Three insulated motor wires, each 1.8 mm thick and laid side by side at 1.9 mm pitch, run along the top of a drone's arm and need protection from gravel and grass. Measured from the motor's axis, the arm is 13 mm wide at 15 mm and 15 mm wide at 85 mm, with an opening down its middle that is 7 mm wide as far as 46 mm and then narrows; the rotor is 28 mm across and spins 3.9 mm above the arm, and the body's side wall stands 87 mm out, where the wires must turn upward. The cover has to come off by hand when the motor is changed and carry a marking film 61.5 x 7.6 mm on top; 2,000 a year.

A channel of constant section covers the wires from above and from both sides, so it is extruded in PVC and cut to 65.5 mm. Alone it would leave them bare from below: the arm's opening goes right through and is up to 7 mm wide, so gravel and grass would still reach them there. Each cover is therefore fitted together with a 70 mm length of coated cloth tape, 12 mm wide, stuck along the arm's underside. At the opening's widest, 2.5 mm of tape lies on metal on each side, and where the arm is 13 mm wide, 0.5 mm is to spare at each edge.

The tape starts against the guard under the motor, which closes the opening as far as 16 mm from the axis. At the other end it is trimmed along the edge of the body's bottom plate, which closes the rest. That edge crosses the tape at a slant, from 73 to 86 mm; cut square at 73 mm, the tape would leave up to 5 mm of the opening bare. It stays on when the motor is changed.

Inside it is 2 mm high and 6.4 mm wide at the roof. The wires take 5.6 mm and lie flat, with 0.4 mm to spare on each side. The two legs stand 3.6 to 4.9 mm off the middle line, just outside the arm's opening, so their whole feet have metal under them for adhesive tape. This tape under the feet peels when the motor has to come off.

The roof is 1 mm thick. Its flat top, between 0.6 mm corner radii, is just wide enough for the 7.6 mm film.

The cover starts 15.5 mm from the motor's axis, 1.5 mm outside the rotor. Run underneath, a 3 mm high cover would have 0.9 mm of air, and a lifting tape would let it touch. It ends at 81 mm, which leaves the wires room to turn.

CAD program (CadQuery, mm):

```python
"""Front wire cover. x = 0 is its end by the body, 81 from the motor's axis, and x runs toward the motor; z = 0 is the arm's top face."""

import cadquery as cq

COVER_H, COVER_START, COVER_END = 3, 15.5, 81  # from the motor's axis; a taped extrusion can't keep a gap under the spinning bell, so it ends 1.5 outside it
COVER_L = COVER_END - COVER_START
FRONT_COVER_EDGE = [(3.2, 2), (3.6, 0), (4.9, 0), (4.3, COVER_H)]  # open below, where cloth tape under the arm closes the arm's opening


def whole(half):
    """An outline from its +x half."""
    return half + [(-x, y) for x, y in reversed(half)]


cover = (
    cq.Workplane("YZ")
    .polyline(whole(FRONT_COVER_EDGE))
    .close()
    .extrude(COVER_L)
    # inner corners
    .edges("|X")
    .filter(lambda e: abs(e.Center().z - FRONT_COVER_EDGE[0][1]) < 0.01)
    .fillet(0.4)
    # outer top corners
    .edges("|X and >Z")
    .fillet(0.6)
)

result = cover
```
